One shaft joins a flooded motor to the main propeller of an underwater vehicle. Positions run aft from the tail's end face. Two plain bushes of 6 mm bore carry it; their flanges face outward at -67 and +23 mm, and the rotor needs 0.3 mm of end play between them. Ahead, the motor's rotor bell has a 5 mm bore from -82 to -67.3 mm and a radial M4 set screw at -78 mm. Aft, a 2 mm thrust washer and then the propeller, both bored 5 mm, fill 23 to 47 mm. The propeller has a slot across its front face for a 2 mm pin at 28 mm, and a 6.2 mm high M5 lock nut follows it. Peak torque is 0.65 N·m and thrust 40 N, at 3,500 rpm in salt water. Ten are needed a year.

The shaft runs wet in salt water, so it is 316 stainless, turned from rod and ground where it runs in the bushes.

The journal is 5.96 mm, 0.04 mm under the bushes' bore. It steps down to 4.96 mm at -67.3 and +23 mm. Bell and washer stop on these two shoulders, 90.3 mm apart over flanges 90 mm apart, so the end play comes from turning and needs no adjustment.

The front end has a flat, 0.5 mm deep and 5 mm long, for the bell's set screw. At the rear a 2 mm cross hole takes the pin, which drives the propeller; the nut only holds it on. This is the weakest section: 650 N·mm over about 15.8 mm³ gives 41 MPa in shear.

The shaft runs from -83 to +55 mm, 138 mm in all. Its aft end is threaded M5 and stands about 2 mm beyond the nut.

CAD program (build123d, mm):

```python
"""Main shaft."""

import math
from build123d import *

def sin(degrees):
    return math.sin(math.radians(degrees))


def cos(degrees):
    return math.cos(math.radians(degrees))


RUN_PLAY = 0.04
BIG_BUSH = (6, 8, 8, 12, 1)
STERN_TUBE_FROM = -66
PILOT_L = 22
THRUST_T = 2
MAIN_END_PLAY = 0.3
THRUST_FROM = PILOT_L + BIG_BUSH[4]
MAIN_BELL_TO = STERN_TUBE_FROM - BIG_BUSH[4] - MAIN_END_PLAY
MAIN_BELL_PLATE = -74
MAIN_BELL_FROM = -82
SHAFT_FLAT = 0.5
SET_SCREW_Z = (MAIN_BELL_FROM + MAIN_BELL_PLATE) / 2
MAIN_HUB_FROM = THRUST_FROM + THRUST_T
MAIN_HUB_TO = 47
SHAFT_END_D = 5
MAIN_SHAFT_FROM = MAIN_BELL_FROM - 1
MAIN_SHAFT_TO = MAIN_HUB_TO + 8
PIN_D = 2
PIN_Z = MAIN_HUB_FROM + 3


def frame(origin, x_dir, z_dir):
    return Location(Plane(origin=origin, x_dir=x_dir, z_dir=z_dir))


def radial(z, angle, r):
    """On a cylinder about Z: z outward, x along the cylinder."""
    return frame((r * cos(angle), r * sin(angle), z), (0, 0, 1), (cos(angle), sin(angle), 0))


UP = (Align.CENTER, Align.CENTER, Align.MIN)
CUT = Mode.SUBTRACT


def section(*points):
    """A half section through (radius, z) points, to revolve about Z."""
    with BuildSketch(Plane.XZ) as sketch:
        Polygon(*points, align=None)
    return sketch.sketch


MAIN_SHAFT_R, SHAFT_END_R = (BIG_BUSH[0] - RUN_PLAY) / 2, (SHAFT_END_D - RUN_PLAY) / 2
FLAT_L = 5


def main_shaft_end(tip, shoulder):
    """The seat of the bell, or of thrust washer, propeller and nut."""
    r = SHAFT_END_R
    return [(r - 0.6, tip), (r, tip + math.copysign(0.6, shoulder - tip)), (r, shoulder), (MAIN_SHAFT_R, shoulder)]


with BuildPart() as shaft:
    revolve(section((0, MAIN_SHAFT_FROM), *main_shaft_end(MAIN_SHAFT_FROM, MAIN_BELL_TO), *main_shaft_end(MAIN_SHAFT_TO, THRUST_FROM)[::-1], (0, MAIN_SHAFT_TO)), Axis.Z)
    with Locations(radial(SET_SCREW_Z, 90, SHAFT_END_R - SHAFT_FLAT)):
        Box(FLAT_L, 10, 2, align=UP, mode=CUT)
    with Locations(radial(PIN_Z, 90, 0)):
        Cylinder(PIN_D / 2, 10, mode=CUT)

result = shaft.part
```
